A scissor jack's foot has two identical cheeks, one each side of its lower arms, the second turned half a turn. They hold the two pins that the arms swing on. That makes 400 pieces for 200 jacks.

Take the middle of the jack and the top of the flat sole as datum. The pins lie 24.5 mm up, at ±17.5 mm. One pin passes through your piece with its 7.7 mm shank; the other ends in it with a 5.8 mm tail that is riveted over. The arms run close along your inner face, which must stay flat round both pins. The piece is welded to the sole. On the sole's centre line, 20.5 mm from your inner face, sit M8 nuts at ±53 mm that need room for a spanner.

Each pin pushes with up to 2 kN, nearly level and towards the other pin, and the two cheeks share this evenly. Dry, dusty hall.

The pins squeeze the strip between them, and the sole has to be held over a good length. S235 sheet of 2.5 mm does both: a pin's tail carries half the push and presses with 1 kN / (5.8 × 2.5 mm) = 69 MPa.

The middle is flat to ±30 mm and 35 mm high, which leaves 6.5 mm of metal above the larger hole. One hole is 8 mm for a shank and the other 6 mm for a tail. Turned half a turn, the same piece then serves both sides, with the pins going in from opposite sides.

Beyond the flat, a wing at each end bends outwards by 18 degrees. At the nuts this opens the space from 20.5 to almost 28 mm for the spanner, and the bends stiffen the cheek against tipping sideways. They give the foot no wider stand, since the sole lies on a beam only 45 mm wide. The wings fall in an arc to 5 mm, since height is only needed at the pins.

It is laser cut and bent on the brake, without a die of its own, and painted after welding.

The model, in CadQuery:

```python
"""Foot cheek. Lies on its inner face, the wings bent up; y is its height above the sole."""

from math import atan2, cos, degrees, hypot, radians, sin
import cadquery as cq

SHEET = 2.5
BEND_R = 2.5
MODULE = 2.5
TEETH = 14
PIVOT_X = MODULE * TEETH / 2
FOOT_PIVOT_H = 27
CHEEK_FLAT, CHEEK_WING, CHEEK_FLARE, CHEEK_H, CHEEK_END_H = 30, 36, 18, 35, 5
PIVOT_HOLE = 8
TAIL_HOLE = 6


def polar(radius, angle):
    return radius * cos(radians(angle)), radius * sin(radians(angle))


def pin_holes(height, side=1):
    """One hole for a pin's shank and one for the other pin's tail."""
    holes = cq.Workplane("XY")
    for x, d in ((side * PIVOT_X, PIVOT_HOLE), (-side * PIVOT_X, TAIL_HOLE)):
        holes = holes.moveTo(x, height).circle(d / 2)
    return holes


def cheek_wing():
    """A wing from the end of its bend, falling in an arc to the sole."""
    # The arc leaves the bend at 10 degrees below level
    drop = CHEEK_END_H - CHEEK_H
    chord_angle = degrees(atan2(drop, CHEEK_WING))
    half_chord = hypot(CHEEK_WING, drop) / 2
    dx, dy = polar(half_chord / cos(radians((chord_angle + 10) / 2)), (chord_angle - 10) / 2)
    return (
        cq.Workplane("XY", origin=(CHEEK_FLAT, 0, 0))
        .moveTo(0, CHEEK_H)
        .lineTo(0, 0)
        .lineTo(CHEEK_WING, 0)
        .lineTo(CHEEK_WING, CHEEK_END_H)
        .threePointArc((dx, CHEEK_H + dy), (0, CHEEK_H))
        .close()
    )


bend_z = SHEET + BEND_R
bend = (
    cq.Workplane("YZ", origin=(CHEEK_FLAT, 0, 0))
    .rect(CHEEK_H, SHEET, centered=False)
    .revolve(CHEEK_FLARE, (0, bend_z), (-1, bend_z))
)
wing = (
    cheek_wing()
    .extrude(SHEET)
    .rotate((CHEEK_FLAT, 0, bend_z), (CHEEK_FLAT, -1, bend_z), CHEEK_FLARE)
)

result = (
    cq.Workplane("XY")
    .box(CHEEK_FLAT, CHEEK_H, SHEET, centered=False)
    .union(bend)
    .union(wing)
    .mirror("YZ", union=True)
    .cut(pin_holes(FOOT_PIVOT_H - SHEET).extrude(SHEET))
)
```
